This wheel drives a small vehicle's track at the rear, and the same wheel guides it at the front, so one vehicle a year takes four.

It sits on a Technic cross axle, 4.8 mm over the tips, and may not slip on it. Everything below is measured from the axle's centre and the wheel's middle plane. Frame rails stand on both sides, with their faces at 4.1 mm.

The track's hinge bars are 2.6 mm thick and 12.2 mm apart, and fold by 61 degrees at most. Beside each bar, two ribs leave a gap of 3.2 mm. The hinge clips reach 2.9 mm inside the hinge line, and the undersides of the links' plates lie 1.8 mm outside it. Guide horns pass 4.5 mm from the middle plane and come as near as 4.5 mm to the axle's centre. In a turn, a link can arrive 0.9 mm off centre.

A road wheel turns 22.6 mm away; its groove is 3.8 mm wide with a floor of 7 mm radius. A blocked track pulls 18 N. Snow packs in.

The fold limit sets the number of teeth. Five would bend the track by 72 degrees, six by 60, so I take six. The hinges then lie on a radius of 12.2 / (2 sin 30°) = 12.2 mm.

Notches of 1.55 mm radius seat the bars with 0.25 mm around them. The teeth are 2.8 mm wide in the 3.2 mm gap and taper to 1.4 mm at the tip, so a link 0.9 mm off centre is still led in. The tips reach 12.6 mm and clear the floor of the road wheel's groove by 3.0 mm. Between its corners each tooth is cut flat, 11.9 mm from the axle's centre, and so passes 0.5 mm under the link's plate.

The drum's radius is 8.9 mm, 0.4 mm inside the clips. It is dished to a web of 1.8 mm. The hub is 7.4 mm long, which leaves 0.4 mm to each rail.

I sinter it flat in PA12, with its cross hole upright. At 18 N the torque is 0.22 N·m. On the four axle arms that makes about 3 MPa, so plastic will do.

CAD program (OpenSCAD, mm):

```openscad
// Sprocket. Six flat-topped teeth between notches for the hinge bars, on a dished drum.

$fn = 96;
eps = 0.01;

BEAM_W = 7.4;  // across the beam
BEAM_T = 7.8;  // along its holes
RUN_T = 7.4;  // of a printed hub that turns between two beams
TIGHT = 0.04;  // of an axle in its cross hole, so that a thumb moves it
AXLE_D = 4.8;
CROSS_D = AXLE_D - TIGHT;  // Technic axle hole: it grips the tips of the four arms
CROSS_ARM = 1.86;
LEAD_IN = 0.4;
LINK_PITCH = 12;
HINGE_D = 2.6;
CLIP_D = 3;
HINGE_PLAY = (CLIP_D - HINGE_D) / 2;  // taken up when the track is pulled
STEP = LINK_PITCH + HINGE_PLAY;
SPROCKET_TEETH = 6;
SPROCKET_R = STEP / 2 / sin(180 / SPROCKET_TEETH);
SPROCKET_TIP = 12.6;
SPROCKET_DRUM = 8.9;
TOOTH_W = 2.8;
TOOTH_TIP_W = 1.4;
TOOTH_TAPER = 2;  // the teeth taper over this height, and so lead a link that comes in off centre between its runners

function polar(radius, degrees, centre = [0, 0]) =
    centre + radius * [cos(degrees), sin(degrees)];

module cross(diameter, arm) {
    intersection() {
        union() {
            square([2 * diameter, arm], center = true);
            square([arm, 2 * diameter], center = true);
        }
        circle(d = diameter);
    }
}

// Technic axle hole right through, entered from either end.
module axle_hole(length = BEAM_T) {
    linear_extrude(length + 2 * eps, center = true)
        cross(CROSS_D, CROSS_ARM);
    for (way = [0, 1])
        mirror([0, 0, way])
            translate([0, 0, length / 2 - LEAD_IN])
                cylinder(h = LEAD_IN + eps, r1 = CROSS_D / 2 - 0.1 - LEAD_IN, r2 = CROSS_D / 2 - 0.1 + eps);
}

// A round boss along Z.
module hub(length = BEAM_T, diameter = BEAM_W) {
    cylinder(h = length, d = diameter, center = true);
}

seat = HINGE_D / 2 + 0.25;

// Room for a hinge bar, widening outwards from its seat.
module notch() {
    near = polar(seat, 110);
    far = polar(3, 20, near);
    hull() {
        circle(seat);
        polygon([[near.x, -near.y], [far.x, -far.y], far, near]);
    }
}

module teeth() {
    intersection() {
        linear_extrude(2 * TOOTH_W, center = true)
            difference() {
                circle((SPROCKET_TIP - 0.7) / cos(180 / SPROCKET_TEETH), $fn = SPROCKET_TEETH);
                for (i = [0 : SPROCKET_TEETH - 1])
                    rotate(i * 360 / SPROCKET_TEETH)
                        translate([SPROCKET_R, 0])
                            notch();
            }
        rotate_extrude()
            polygon([
                [0, -TOOTH_W / 2],
                [SPROCKET_TIP - TOOTH_TAPER, -TOOTH_W / 2],
                [SPROCKET_TIP, -TOOTH_TIP_W / 2],
                [SPROCKET_TIP, TOOTH_TIP_W / 2],
                [SPROCKET_TIP - TOOTH_TAPER, TOOTH_W / 2],
                [0, TOOTH_W / 2]
            ]);
    }
}

// The hollow in the upper face of the drum, around the hub.
module dish() {
    rotate_extrude()
        polygon([
            [BEAM_W / 2 - 0.2, 0.9],
            [SPROCKET_DRUM - 1.5, 0.9],
            [SPROCKET_DRUM - 1.4, 4],
            [BEAM_W / 2 - 0.2, 4]
        ]);
}

difference() {
    union() {
        difference() {
            union() {
                teeth();
                hub(BEAM_T - 1, 2 * SPROCKET_DRUM);
            }
            for (way = [0, 1])
                mirror([0, 0, way])
                    dish();
        }
        hub(RUN_T);
    }
    axle_hole(RUN_T);
}
```
